- Gives a toy robot's foot roller its grip on hard indoor floors. Each foot has two rollers.
- 400,000 a year.
- Datum: the roller's axis and the inner face of the ratchet wheel at one end of the roller.
- Roller hub (HDPE): a hexagon running 13 mm from the datum, 6 mm across its flats there and narrowing evenly to 5.74 mm at its chamfer. Its last 0.5 mm is chamfered.
- The ratchet wheel is 9.6 mm across its tips, and on the front rollers a pawl works on it. It must stay uncovered.
- A fixed side plate stands 0.3 mm beyond the hub's free end and must not be rubbed.
- Beside each rear roller a fixed pin, 2 mm across, runs parallel to the axle, 8 mm from it between centres. It must not be rubbed either.
- The axle runs 6.5 mm above the floor.
- Load: up to half of the toy's 5 N weight on one tyre, with a push along the floor that it must pass to the hub.
- It must stay on without glue.

Grip calls for a soft material, and TPE can be injection moulded in quantity like the other plastics.

The axle height fixes the outside at 13 mm. That leaves 0.5 mm to the pin beside a rear roller, of which the stretch over the hub takes about 0.1 mm. The bore is a hexagon like the hub, so the push along the floor passes by shape. It is moulded 5.7 mm across its flats at the ratchet and narrows with the hub to 5.45 mm at the free end, so it stretches 5 % all along, which holds it without glue.

The tyre is 12.2 mm long. It butts against the ratchet and ends 0.8 mm short of the hub's end. That leaves 1.1 mm to the side plate and keeps the hub's chamfer free as a lead-in.

Twenty-four ribs, 0.45 mm deep, run along the tread. They lie in the direction of mould opening, so no slides are needed, and their edges lie across the rolling direction. Below the grooves at least 2.5 mm of rubber remains over the hub's corners.

The model, in FreeCAD:

```python
"""Tyre."""

import math
import FreeCAD as App
import Part
from FreeCAD import Vector

ROLLER_D = 13
ROLLER_HALF = 8.5
TREAD = 13
ROLLER_RIBS = 24
TYRE_SEAT = 6


def swung(radius, degrees):
    """The point at this radius and angle around the x axis, from +y toward +z."""
    a = math.radians(degrees)
    return Vector(0, radius * math.cos(a), radius * math.sin(a))


def hexagon(flats):
    return [swung(flats / math.sqrt(3), 60 * k) for k in range(6)]


def outlines(points, levels):
    """Wires through the corners, one for each level (height, inset)."""
    count = len(points)
    ways = [(points[(k + 1) % count] - points[k]).normalize() for k in range(count)]
    inward = [Vector(0, -w.z, w.y) for w in ways]
    wires = []
    for h, inset in levels:
        moved = [points[k] + (inward[k - 1] + inward[k]) * (inset / (1 + ways[k - 1].dot(ways[k]))) + Vector(h, 0, 0)
                 for k in range(count)]
        wires.append(Part.makePolygon(moved + [moved[0]]))
    return wires


def stack(points, levels):
    """An outline lofted straight from level to level (height, inset)."""
    return Part.makeLoft(outlines(points, levels), True, True)


def make_tyre():
    """Ribbed, and stretched 5 % over the roller's hub. The roller's axis is the x axis; the ratchet's inner face is at x = 4.5, and the hub runs from it toward -x."""
    r, low, top = ROLLER_D / 2, 0.8 - ROLLER_HALF, TREAD - ROLLER_HALF
    ribs = [swung(r - depth, (k + at) * 360 / ROLLER_RIBS - 90) for k in range(ROLLER_RIBS)
            for at, depth in ((-0.2, -0.009), (0.2, -0.009), (0.36, 0.45), (0.64, 0.45))]
    tyre = stack(ribs, [(low, 0.07), (-2, 0), (top, 0.07)])
    return tyre.cut(stack(hexagon(0.95 * TYRE_SEAT), [(top + 0.5, 0), (low - 0.5, 0.13)]))


result = make_tyre()
Part.show(result)
```
